Needed: the rear end of a servo motor, 3,000 a year. It holds the rear bearing, the feedback housing and the power lead. Heights run rearward from the seam with the motor's tube; angles run anticlockwise from the right-hand horizontal, seen from the rear.

- Tube: 65 mm square, fluted corners; spigot 59.97 x 5 with an O-ring
- Bearing 26 mm outside, from 1.5 to 9.5, sliding; wave spring behind it needs 2.5 mm
- Feedback housing: 43 mm foot with an O-ring, 3.2 deep in the rear face at 22; it can be turned, then three M3 screws at 26.2 mm radius, at 15, 135 and 255°, clamp it with cleats
- A resolver 36.8 mm across reaches forward to height 16
- Four M4 tie screws at 33 mm radius, 30° above and below horizontal, tips at 17.9
- Power lead: 8 mm sleeve at 27.5 mm radius, 102°, sealed with resin that must resist a pull; a rubber grommet on the floor of the resin's pocket, 1 mm thick with an 8.2 mm neck, keeps the resin out of the motor
- Earth screw M3 inside, at 24.8 mm radius, 55°
- 80 N on the bearing; IP54

Two nested hollows, a bearing hub and several screw bosses point to a casting, and the volume carries a die. A380 is die-cast with draft, then turned from both sides so that register, bearing seat and rear recess are true.

The bearing's 26 H7 seat runs on to a floor at height 12, which leaves the spring its 2.5 mm. Behind it a 38.4 mm pocket clears the resolver.

The tie screws first meet 10 mm of plain hole, then thread; 7.9 mm engages. Webs carry the blind M3 holes, so these screws open no path into the motor.

The lead's pocket is 9.6 mm wide and 6 deep, with a groove that locks the resin in. A 12 mm boss backs it where the wall is thinner than the pocket is deep. The rear plate is 67.2 mm square with its corners cut off.

The part in build123d (millimetres):

```python
"""Rear casting, with z rearward from its seam. A size ending in _AT is measured from the motor's front flange."""

from math import cos, radians, sin, tan
from build123d import *

BODY = 65
FLUTE_R = 7
FLUTE_EDGE_R = 2
FRONT_L, TUBE_L, REAR_L = 40.5, 126, 22
TUBE_AT = FRONT_L
REAR_AT = TUBE_AT + TUBE_L
SEAM_STEP = 0.2  # each casting stands this proud of the tube
REGISTER_D, REGISTER_L = 60, 5  # H7 in the castings
REGISTER_RELIEF = 0.3
REGISTER_LEAD = (0.3, 1)  # lead-in: across, along
TIE_R, TIE_ANGLES = 33, (30, 150, 210, 330)
TIE_D = 4
TIE_HOLE_D = 4.3
LEAD_IN = 0.5
TAP_DRILL = {3: 2.5, 4: 3.3}
CAST_STOCK = 0.5
CAST_R = 1.2
BODY_DRAFT = 1
CORE_DRAFT = 1.7
BOSS_DRAFT = 3
BLEND_R = 0.8
EDGE_BREAK = 0.3  # on the cut edges that a hand meets
FLANGE = 70
MOUNT_SQUARE = 55
BOSS_W = 6
REAR_BEARING = (10, 26, 8)  # 6000-2Z
REAR_BEARING_AT = REAR_AT + 1.5
SPRING_ROOM = 2.5
M3_THREAD_L, M3_DRILL_L = 7, 8.5  # blind holes for the cleats' screws
REAR_SPACER_AT = REAR_BEARING_AT + REAR_BEARING[2]
REAR_PLATE, REAR_PLATE_T, REAR_PLATE_CORNER, REAR_BLEND_R = 67.2, 6.5, 13.6, 0.55
REAR_WALL = 4.5
REAR_HUB_D, REAR_HUB_Z, REAR_HUB_BORE = 32.5, 1, 19
REAR_FLOOR_Z = REAR_SPACER_AT + SPRING_ROOM - REAR_AT
POCKET_D, POCKET_Z, POCKET_WALL_D = 38.4, 15, 46.6
TIE_LEAD_L = 10  # plain hole ahead of each tie screw's thread
GLAND_R, POWER_ANGLE = 27.5, 102
POWER_SEAT, WAY_D, WAY_L = (9.6, 6, 3.3), 8.2, 12  # the potting's pocket (across, deep, depth of its keying groove), and the way below it
GLAND_BOSS_W, GLAND_BOSS_Z = 12, 14.5
EARTH_R, EARTH_ANGLE, EARTH_Z = 24.8, 55, 11
EARTH_THREAD_L, EARTH_DRILL_L = 6, 7.5
FOOT_D = 43
FOOT_T = 3.2
CLEAT_R, CLEAT_ANGLES = 26.2, (15, 135, 255)
KEYING, KEYING_W = 0.4, 0.8  # groove in the lead's pocket that locks the resin in
ON_FLOOR = (Align.CENTER, Align.CENTER, Align.MIN)


def polar(r, angle, z=0):
    return Vector(r * cos(radians(angle)), r * sin(radians(angle)), z)


def lean(depth, draft):
    return depth * tan(radians(draft))


def section(points, rounded=(), radius=CAST_R):
    """A half section through (r, z) points, with the corners of the given numbers rounded."""
    with BuildSketch(Plane.XZ) as sketch:
        Polygon(*points, align=None)
        if rounded:
            fillet([sketch.vertices().sort_by_distance((*points[k], 0))[0] for k in rounded], radius)
    return sketch.sketch


def body_outline(z=0, grow=0):
    """The square body with a flute at each corner, behind the mounting holes of the motor's front flange."""
    with BuildSketch(Plane.XY.offset(z)) as outline:
        Rectangle(BODY + 2 * grow, BODY + 2 * grow)
        with GridLocations(MOUNT_SQUARE + 2 * FLUTE_R, MOUNT_SQUARE + 2 * FLUTE_R, 2, 2):
            RectangleRounded(4 * FLUTE_R - 2 * grow, 4 * FLUTE_R - 2 * grow, FLUTE_R - grow, mode=Mode.SUBTRACT)
        fillet([v for v in outline.vertices() if max(abs(v.X), abs(v.Y)) > BODY / 2 + grow - 0.01], FLUTE_EDGE_R + grow)
    return outline.sketch


def cut_square(z, size, corner, radius):
    with BuildSketch(Plane.XY.offset(z)) as outline:
        Rectangle(size, size)
        chamfer(outline.vertices(), corner)
        fillet(outline.vertices(), radius)
    return outline.sketch


def tie_places(z):
    return [polar(TIE_R, angle, z) for angle in TIE_ANGLES]


def drilled(d, depth, thread=0, thread_l=0):
    """A blind hole down from z = 0 with its drill point, and its thread at the major diameter."""
    mouth = [(thread / 2, 0), (thread / 2, -thread_l), (d / 2, -thread_l)] if thread else [(d / 2, 0)]
    with BuildPart() as hole:
        revolve(section([(0, 0), *mouth, (d / 2, -depth), (0, -depth - lean(d / 2, 20))]), Axis.Z)
    return hole.part


def web(top, floor, inner, outer, width=BOSS_W):
    """A radial web along +x with draft, blended into the floor that it stands on."""
    foot, sunk = width / 2 + lean(abs(top - floor), BOSS_DRAFT), floor + (1 if floor > top else -1)
    half = [(width / 2, top), (foot, floor), (foot + 2 * BLEND_R, floor), (foot + 2 * BLEND_R, sunk)]
    flank = section(half + [(-x, z) for x, z in reversed(half)], rounded=(1, 6), radius=BLEND_R)
    with BuildPart() as part:
        extrude(Pos(inner, 0) * Rot(0, 0, 90) * flank, outer - inner, dir=(1, 0, 0))
    return part.part


def level_faces(casting, z):
    return casting.faces().filter_by(Plane.XY).filter_by_position(Axis.Z, z - 0.01, z + 0.01)


def body_foot(casting, z):
    """The edges where the fluted body stands on the rear plate."""
    return level_faces(casting, z)[0].inner_wires()[0].edges()


def cut_face(casting, z):
    """The largest of the faces that are turned at z."""
    return level_faces(casting, z).sort_by(SortBy.AREA)[-1]


def rear_blank():
    """The rear casting as it leaves the die, which parts in front of the eight-sided plate."""
    face, back, parting = -CAST_STOCK, REAR_L + CAST_STOCK, REAR_L - REAR_PLATE_T
    wall, hub, floor = REAR_L - REAR_WALL, REAR_HUB_Z - CAST_STOCK, REAR_FLOOR_Z - CAST_STOCK
    register_r, seat_r, pocket_r = REGISTER_D / 2 - CAST_STOCK, REAR_BEARING[1] / 2 - CAST_STOCK, POCKET_D / 2
    screw_web = web(EARTH_Z, wall, POCKET_D / 2 + 1.5, REGISTER_D / 2)
    gland_boss = web(GLAND_BOSS_Z, wall, POCKET_D / 2 + 1.5, REGISTER_D / 2, GLAND_BOSS_W)
    with BuildPart() as blank:
        extrude(body_outline(parting, SEAM_STEP + lean(parting, BODY_DRAFT)), face - parting, taper=BODY_DRAFT)
        extrude(cut_square(parting, REAR_PLATE, REAR_PLATE_CORNER, CAST_R), back - parting, taper=CORE_DRAFT)
        fillet(body_foot(blank, parting), REAR_BLEND_R)
        # room for the leads, bearing hub, and the resolver's pocket
        revolve(section([
            (0, face), (register_r + lean(REGISTER_L, BOSS_DRAFT), face), (register_r, REGISTER_L), (register_r - lean(wall - REGISTER_L, CORE_DRAFT), wall),
            (POCKET_WALL_D / 2, wall), (POCKET_WALL_D / 2 - lean(wall - floor, BOSS_DRAFT + 1), floor), (REAR_HUB_D / 2 + lean(floor - hub, BOSS_DRAFT), floor),
            (REAR_HUB_D / 2, hub), (seat_r + 0.25, hub), (seat_r - 0.3, floor), (REAR_HUB_BORE / 2, floor), (REAR_HUB_BORE / 2 - 0.3, POCKET_Z),
            (pocket_r, POCKET_Z), (pocket_r + lean(back - POCKET_Z, BOSS_DRAFT + 1), back), (0, back)], rounded=(3, 4, 5, 6, 9, 12), radius=BLEND_R), Axis.Z, mode=Mode.SUBTRACT)
        # webs for the blind holes of the earth screw and the cleats' screws
        with Locations([Rot(0, 0, angle) for angle in (EARTH_ANGLE, *CLEAT_ANGLES)]):
            add(screw_web)
        add(gland_boss, rotation=(0, 0, POWER_ANGLE))
    return blank.part


def pocket_wall(seat, play=0):
    """The keying groove in the wall of a lead's pocket, whose mouth is at z = 0, as (r, z) points."""
    r, groove = (seat[0] - play) / 2, -seat[2]
    return [(r, groove), (r + KEYING, groove), (r + KEYING, groove - KEYING_W), (r, groove - KEYING_W)]


def lead_pocket(seat, way_d, way_l):
    with BuildPart() as pocket:
        revolve(section([(0, 0), (seat[0] / 2, 0), *pocket_wall(seat), (seat[0] / 2, -seat[1]), (way_d / 2, -seat[1]), (way_d / 2, -way_l), (0, -way_l)]), Axis.Z)
    return pocket.part


far = FLANGE
register_r, seat_r, foot_r = REGISTER_D / 2, REAR_BEARING[1] / 2, FOOT_D / 2
step, recess = REGISTER_L + REGISTER_RELIEF, REAR_L - FOOT_T
with BuildPart() as casting:
    add(rear_blank())
    # joint face, register and bearing seat
    revolve(section([
        (0, -1), (far, -1), (far, 0), (register_r + REGISTER_LEAD[0], 0), (register_r, REGISTER_LEAD[1]), (register_r, step), (REAR_HUB_D / 2 + 2, step), (REAR_HUB_D / 2 + 2, REAR_HUB_Z),
        (seat_r + LEAD_IN, REAR_HUB_Z), (seat_r, REAR_HUB_Z + LEAD_IN), (seat_r, REAR_FLOOR_Z), (0, REAR_FLOOR_Z)]), Axis.Z, mode=Mode.SUBTRACT)
    # back face, and the recess that centres the feedback housing
    revolve(section([(0, recess), (foot_r, recess), (foot_r, REAR_L - 0.3), (foot_r + 0.3, REAR_L), (far, REAR_L), (far, REAR_L + 1), (0, REAR_L + 1)]), Axis.Z, mode=Mode.SUBTRACT)
    tie, earth = drilled(TIE_HOLE_D, TIE_LEAD_L), drilled(TAP_DRILL[3], EARTH_DRILL_L, 3, EARTH_THREAD_L)
    with Locations(tie_places(0)):
        add(tie, rotation=(180, 0, 0), mode=Mode.SUBTRACT)
        Cylinder(TIE_D / 2, REAR_L, align=ON_FLOOR, mode=Mode.SUBTRACT)
    with Locations(polar(EARTH_R, EARTH_ANGLE, EARTH_Z)):
        add(earth, rotation=(180, 0, 0), mode=Mode.SUBTRACT)
    cleat = drilled(TAP_DRILL[3], M3_DRILL_L, 3, M3_THREAD_L)
    with Locations([polar(CLEAT_R, angle, REAR_L) for angle in CLEAT_ANGLES]):
        add(cleat, mode=Mode.SUBTRACT)
    pocket = lead_pocket(POWER_SEAT, WAY_D, WAY_L)
    with Locations(polar(GLAND_R, POWER_ANGLE, REAR_L)):
        add(pocket, mode=Mode.SUBTRACT)
    # broken rims of the joint face and the back face
    for z in (0, REAR_L):
        chamfer(cut_face(casting, z).outer_wire().edges(), EDGE_BREAK)

result = casting.part
```
